A small indoor toy drone has a status light under its roof, which the player must see from above while dust and hair stay out. The part closes the opening over that light. Datum: drone centre, floor at z = 0, x lengthwise, millimetres.

- Opening: 29.2 long, 14 wide in the middle, 10.4 at both ends, corners of radius 1, centred on the datum.
- Roof: 0.9 thick, curved along x only. Its top is at z = 30.5 at the opening's rear end, 31.9 in the middle and 32.5 at the front, falling to 29.5 at x = -19 and 30.9 at x = 19.
- Two studs, 1.2 across, point down from the roof at x = ±16.8, y = 0. Their ends can be melted.
- Two screw bosses for the light's board hang from the roof at x = 0.8, y = ±9.2, down to z = 27. They are 2.8 across at the foot and 2.87 just under the roof.
- Below: the light's top at z = 28.7 (x = 3.7, y = 1.9), and wires up to z = 29.7 between x = 2 and 7.
- The 22.5 g drone may fall 1.5 m on to its roof.
- 50,000 pieces a year.

It has to be clear and take a blow on the roof, which rules out brittle clear polystyrene. I use polycarbonate, injection moulded in a polished tool.

The pane is 1.1 mm thick, follows the roof's curve and lies flush in the opening with 0.1 mm of play all round, so no edge stands up to catch. A flange under the roof reaches 0.7 mm past the opening: a push from outside seats on the studs' heads, a push from inside on the roof itself. Sideways the flange clears the two screw bosses by 0.07 mm, so they stop it just before the opening's edge does. The flange also runs 0.9 mm inward, which makes a stiff rim that still clears the wires by 0.3 mm, while the middle stays thin.

At each end the flange grows into an ear 4 mm wide with a 1.4 mm hole for the 1.2 mm stud, whose end is melted over it. Two round pads, 3.6 mm across and 0.1 mm proud of the underside, give the ejector pins a place to push.

The part in OpenSCAD (millimetres):

```openscad
// Window. A pane flush with the roof, on a flange that lies under it; two ears take the canopy's studs.

$fn = 96;

ROTOR_PITCH = 47;
DUCT_TOP = 24;
CANOPY_WALL = 0.9;
ROOF = [[-24.1, 26.8], [-20.5, 28.9], [-16.5, 30.3], [0, 31.9], [15, 32.5], [20, 30.4], [24.1, 27.5]];
ROOF_KNEE = 8;
FLANK_Z = 32;
WINDOW_L = 29.2;
WINDOW_W = 14;
WINDOW_END_W = 10.4;
WINDOW_CORNER = 1;
WINDOW_T = 1.1;
WINDOW_PLAY = 0.1;
FLANGE_OUT = 0.7;
FLANGE_IN = 0.9;
EJECTOR_AT = [6.5, -4];
EJECTOR_D = 3.6;
EJECTOR_H = 0.1;
STUD_AT = 16.8;
STUD_D = 1.2;
EAR_W = 4;
ARC_STEPS = 48;

// Centre of the circle through three points.
function arc_centre(a, b, c) =
    let (d = 2 * (a.x * (b.y - c.y) + b.x * (c.y - a.y) + c.x * (a.y - b.y)))
    [
        (a * a * (b.y - c.y) + b * b * (c.y - a.y) + c * c * (a.y - b.y)) / d,
        (a * a * (c.x - b.x) + b * b * (a.x - c.x) + c * c * (b.x - a.x)) / d
    ];

// Points of a shallow arc from a through b to c.
function arc(a, b, c) =
    let (
        m = arc_centre(a, b, c),
        r = norm(a - m),
        start = atan2(a.y - m.y, a.x - m.x),
        stop = atan2(c.y - m.y, c.x - m.x)
    )
    [for (i = [0:ARC_STEPS])
        let (t = start + (stop - start) * i / ARC_STEPS)
        m + r * [cos(t), sin(t)]];

// Side view of all that lies more than depth under the roof line.
// The line runs on straight past both ends, which keeps the rounding to its knees.
module under_roof(depth) {
    front = ROOF[0] + 3 * (ROOF[0] - ROOF[1]);
    back = ROOF[6] + 3 * (ROOF[6] - ROOF[5]);
    offset(delta = -depth)
        offset(r = ROOF_KNEE)
            offset(delta = -ROOF_KNEE)
                polygon(concat(
                    [for (k = [0, 2, 4]) each arc(ROOF[k], ROOF[k + 1], ROOF[k + 2])],
                    [back, [back.x, 0], [front.x, 0], front]
                ));
}

module roof_layer(top, bottom) {
    rotate([90, 0, 0])
        linear_extrude(ROTOR_PITCH, center = true)
            difference() {
                under_roof(top);
                under_roof(bottom);
            }
}

// The opening in the roof, seen from above, grown all round.
module window_outline(grow) {
    x = WINDOW_L / 2;
    end = WINDOW_END_W / 2;
    side = WINDOW_W / 2;
    offset(r = WINDOW_CORNER + grow)
        offset(delta = -WINDOW_CORNER)
            polygon(concat(
                arc([-x, -end], [0, -side], [x, -end]),
                arc([x, end], [0, side], [-x, end])
            ));
}

// The part of the roof under a sketch in plan, between two depths.
module roof_patch(top, bottom) {
    intersection() {
        translate([0, 0, DUCT_TOP])
            linear_extrude(FLANK_Z)
                children();
        roof_layer(top, bottom);
    }
}

module stud_circles(diameter) {
    for (x = [-STUD_AT, STUD_AT])
        translate([x, 0])
            circle(d = diameter);
}

module flange() {
    difference() {
        union() {
            window_outline(FLANGE_OUT);
            hull() stud_circles(EAR_W);
        }
        window_outline(-FLANGE_IN);
        stud_circles(STUD_D + 2 * WINDOW_PLAY);
    }
}

module pads() {
    for (at = [EJECTOR_AT, -EJECTOR_AT])
        translate(at)
            circle(d = EJECTOR_D);
}

union() {
    roof_patch(0, WINDOW_T) window_outline(-WINDOW_PLAY);
    roof_patch(CANOPY_WALL, CANOPY_WALL + WINDOW_T) flange();
    roof_patch(WINDOW_T / 2, WINDOW_T + EJECTOR_H) pads();
}
```
